- Right side wall of a load port: keeps hands away from a moving crane fork and lets people see the pod.
- Datum: the foot of the front post's rear face; sizes run back and up.
- Front post: 50 x 50 mm, 4 mm corner radii, 1520 mm high. Its outer face is flush with the wall's.
- Steel members 2 mm further in: a rear post, 425 to 475 back, up to 750; a top rail, 1490 to 1520 up; two side rails between the posts, 0 to 50 and 700 to 750 up. The lower side rail has a 4.5 mm hole behind the cover's lower screw, whose tip stands 1.5 mm out of the wall. The cabinet begins at 475 back.
- A steel window frame sits inside, clear opening 160 x 354 mm, centred 240 back and 1187 up.
- Outside, a small cover takes two M3 screws: 45 back, 107 up, and 25 back, 31 up.
- A spare M6 fixing hole: 35 back, 860 up.
- Load: a hand leaning with 80 N.
- The port's frame is welded, then coated; clean room.
- 24 a year.

The wall is a single flat sheet of 2 mm DC01, 475.5 x 1520 mm, cut by laser and welded to the port's steel frame before coating. The rear post and the top rail lie 2 mm inside the outer face, so the sheet covers them and ends flush with the front post. No screws are needed outside to hold it.

Its front edge goes 0.5 mm past the post's rear face. There it meets the post's rounded corner, and the groove left outside takes the weld.

The window opening is 160 x 354 mm with 2 mm corners, the same clear size as the frame behind it. That frame also stiffens the sheet round the cut-out.

The cover's two M3 threads are tapped directly: 2 mm gives four turns, enough for a small cover. The spare hole is 6.6 mm, for M6.

Above the rear post the back edge is free for 740 mm up to the top rail. How far it gives under 80 N is to be tested.

The model, in build123d:

```python
"""Right guard. x runs back from the cabinet's front, y up from the floor, z outward from the sheet's inner face.
The brief's datum lies at x = -475, y = 60."""

from collections import namedtuple
from build123d import *

BASE = 60  # underside of the frame
TUBE = 50
SHEET, PLATE = 1.5, 2  # panels; guards, decks and roofs
PORT_FRONT = -525
GUARD_TOP = 1580
BUTTON = "ISO7380"
COARSE = {3: 0.5, 4: 0.7, 5: 0.8, 6: 1, 8: 1.25, 10: 1.5, 12: 1.75}
CLEARANCE = {3: 3.4, 4: 4.5, 5: 5.5, 6: 6.6, 8: 9, 10: 11, 12: 13.5}
Screws = namedtuple("Screws", "kind m length grip seats sink hole", defaults=(0, 0))
UP, DOWN, LEFT, RIGHT, FRONT, BACK = (0, 0, 1), (0, 0, -1), (-1, 0, 0), (1, 0, 0), (0, -1, 0), (0, 1, 0)
ACROSS = {UP: RIGHT, DOWN: RIGHT, FRONT: RIGHT, BACK: LEFT, RIGHT: BACK, LEFT: FRONT}
ABOVE = (Align.CENTER, Align.CENTER, Align.MIN)
HERE, CUT = Location(), Mode.SUBTRACT


def several(value):
    return value if isinstance(value, (list, tuple, range)) else [value]


def both(half, middle=0):
    return (middle - half, middle + half)


def seat(x, y, z, out=UP, along=None):
    """A place on a face, its z pointing out of that face."""
    return Location(Plane((x, y, z), along or ACROSS[out], out))


def grid(xs, ys, zs, out=UP, along=None):
    return [seat(x, y, z, out, along) for x in several(xs) for y in several(ys) for z in several(zs)]


def spots(points, z=0, out=UP):
    return [seat(x, y, z, out) for x, y in points]


def spread(frames, places):
    return [frame * place for frame in several(frames) for place in several(places)]


def heading(place, way=UP):
    return [round(v, 6) for v in (place * Pos(*way)).position - place.position]


def boss(d, z0, z1, at=HERE, mode=Mode.ADD):
    with Locations(*spread(at, Pos(0, 0, z0))):
        Cylinder(d / 2, z1 - z0, align=ABOVE, mode=mode)


def bore(d, z0, z1, at=HERE):
    boss(d, z0, z1, at, CUT)


def pad(sketch, z0, z1, at=HERE, mode=Mode.ADD):
    """Extrudes a sketch from z0 to z1 of each place."""
    for place in several(at):
        extrude(place * Pos(0, 0, z0) * sketch, z1 - z0, dir=heading(place), mode=mode)


def pocket(sketch, z0, z1, at=HERE):
    pad(sketch, z0, z1, at, CUT)


def tap(screws, at=HERE, through=0):
    """Tapped holes for a set of screws: through so much metal, or blind, with the tap drill running on."""
    seats, pitch = spread(at, screws.seats), COARSE[screws.m]
    end = screws.grip + through if through else screws.length + 2 * pitch
    bore(screws.m, -end, -screws.grip, seats)
    if not through:
        bore(screws.m - pitch, -end - 3 * pitch, -end, seats)


def oblong(xs, ys, radius=0):
    with BuildSketch() as shape:
        with Locations((sum(xs) / 2, sum(ys) / 2)):
            Rectangle(xs[1] - xs[0], ys[1] - ys[0])
        if radius:
            fillet(shape.vertices(), radius)
    return shape.sketch


COVER_H = 132
COVER_Z = BASE + 3 + COVER_H / 2
CORNER_COVERS = grid(0, (-440, 815), COVER_Z, RIGHT)
COVER_SCREWS = Screws(BUTTON, 3, 5, SHEET, spots([(10, 38), (-10, -38)], SHEET))
GUARD_FRONT = PORT_FRONT + TUBE
WINDOW_Y = -235
WINDOW_Z = 1247
WINDOW_W = 160
WINDOW_H = 354
RIGHT_GUARD_HOLE = Pos(-440, 920)
RIGHT_GUARD = seat(-PLATE, 0, 0, RIGHT)


def guard_sheet(back):
    pad(oblong((GUARD_FRONT - 0.5, back), (BASE, GUARD_TOP)), 0, PLATE)  # it butts on the post's corner radius
    pocket(oblong(both(WINDOW_W / 2, WINDOW_Y), both(WINDOW_H / 2, WINDOW_Z), 2), 0, PLATE)


with BuildPart() as sheet:
    guard_sheet(0)
    tap(COVER_SCREWS, RIGHT_GUARD.inverse() * CORNER_COVERS[0], PLATE)
    bore(CLEARANCE[6], 0, PLATE, RIGHT_GUARD_HOLE)

result = sheet.part
```
